Water in this pipe cools the condensing wall of a diffusion pump, then its exhaust elbow. Origin: pump axis at the barrel's foot, x toward the exhaust, z up.
- Barrel: 122 mm outside, to be cooled from z = 120 to 224. The pipe slides on from above and stays for good.
- Elbow: 30 mm outside, bent at 60 mm radius from (80, 0, 83) to (140, 0, 143). It is threaded through the pipe afterwards, and cooled at mid-bend.
- A thermostat pad, 16.8 mm across, sits on the barrel at z = 144.4, 120° from x toward y. It must be joined to the pipe above and below it.
- Both ends enter sockets of 8.1 mm bore. Inlet end: (18, 99, 224), pointing along y. Outlet end: (131, −31, 133), level, pointing 38° from x, away from y.
- Name plates cover parts of the barrel up to z = 109.
- Water: 1.5 L/min, up to 3 bar. Heat: up to 800 W.
- 200 a year.

A single length of soft copper tube cools both walls, so there is no water joint between barrel and elbow. Copper conducts well, takes silver braze and bends tightly.

The sockets call for 8 mm outside. A 1.2 mm wall leaves a 5.6 mm bore, through which 25 cm³/s over 24.6 mm² runs at about 1 m/s. At 3 bar the wall carries only 0.3 × 2.8 / 1.2 = 0.7 MPa, so its thickness serves bending more than pressure.

About four and a half turns lie on the barrel. Their 25 mm pitch leaves 17 mm between tubes, which is the thermostat pad plus a brazing gap on each side. The lowest turn stays above the name plates.

The tail then leaves the barrel and winds 440° round the elbow at 19 mm radius, close enough to its 30 mm surface for braze to fill the gap. No bend is tighter than 18 mm, a little over two diameters, and the tail has at least 12 mm of straight tube between bends for the bender's clamp.

The part in FreeCAD (millimetres):

```python
"""Cooling coil."""

import FreeCAD as App
import Part
from FreeCAD import Vector

BARREL_D = 122
ARM_D = 30
COIL_D, COIL_WALL, COIL_PITCH, COIL_TOP, COIL_LEAD_R, COIL_LEAD, COIL_LEVEL = 8, 1.2, 25, 224, 18, 16, 144
COIL_R = (BARREL_D + COIL_D) / 2
WRAP_R, WRAP_PITCH = (ARM_D + COIL_D) / 2, 16  # the wrap lies within 0.2 of the elbow, which silver braze fills
COIL_START = App.Placement(Vector(COIL_LEAD_R, COIL_R + COIL_LEAD_R + COIL_LEAD, COIL_TOP),
                           App.Rotation(Vector(-1, 0, 0), Vector(0, 0, -1), Vector(0, -1, 0), "ZXY"))
COIL = [  # feed, turn, bend, radius, pitch
    (COIL_LEAD, 0, 90, COIL_LEAD_R, 0), (0, 180, COIL_LEVEL, COIL_R, 0), (0, 0, 1505, COIL_R, -COIL_PITCH),  # down the barrel
    (12, -55, 43, 25, 0), (17.5, -131, 84, 19.1, 0), (12.5, -162, 102, 19.2, 0),  # to the foreline; straights for the clamp
    (13.5, 36, 440, WRAP_R, WRAP_PITCH), (12, 4, 107, COIL_LEAD_R, 0), (12, 41, 60, 22, 0), (COIL_LEAD, 0, 0, 0, 0)]  # round its elbow, and out


def stations(start, rows):
    """Follows a bending table: each row's placements at its start and at its bend."""
    for feed, turn, angle, radius, pitch in rows:
        bend = start * App.Placement(Vector(0, 0, feed), App.Rotation(Vector(0, 0, 1), turn))
        yield start, bend
        start = (bend
                 * App.Placement(Vector(radius, pitch * angle / 360, 0), App.Rotation(Vector(0, 1, 0), angle))
                 * App.Placement(Vector(-radius, 0, 0), App.Rotation()))


def sweep(profile, path, axis):
    """Sweeps a closed wire along a helix, at a constant angle to the helix's axis."""
    pipe = Part.BRepOffsetAPI.MakePipeShell(path)
    pipe.setBiNormalMode(axis)
    pipe.add(profile)
    pipe.build()
    pipe.makeSolid()
    return pipe.shape()


d = COIL_D
wall = COIL_WALL

outer = Part.Wire(Part.makeCircle(d / 2))
inner = Part.Wire(Part.makeCircle(d / 2 - wall))
ring = Part.Face(outer).cut(Part.Face(inner)).Faces[0]

pieces = []
for (feed, _, angle, radius, pitch), (begin, bend) in zip(COIL, stations(COIL_START, COIL)):
    centre = bend.multVec(Vector(radius, 0, 0))
    axis = bend.Rotation.multVec(Vector(0, 1, 0))
    if feed:
        pieces.append(ring.transformed(begin.toMatrix()).extrude(begin.Rotation.multVec(Vector(0, 0, feed))))
    if pitch:
        side = 1 if pitch > 0 else -1
        turns = Part.makeHelix(abs(pitch), abs(pitch) * angle / 360, radius, 0, pitch < 0)
        turns.Placement = bend * App.Placement(
            Vector(radius, 0, 0),
            App.Rotation(Vector(-1, 0, 0), Vector(0, 0, side), Vector(0, side, 0), "ZXY"))
        tube = sweep(outer.transformed(bend.toMatrix()), turns, axis)
        bore = sweep(inner.transformed(bend.toMatrix()), turns, axis)
        pieces.append(tube.cut(bore))
    elif angle:
        pieces.append(ring.transformed(bend.toMatrix()).revolve(centre, axis, angle))

result = pieces[0].multiFuse(pieces[1:], 1e-5)
Part.show(result)
```
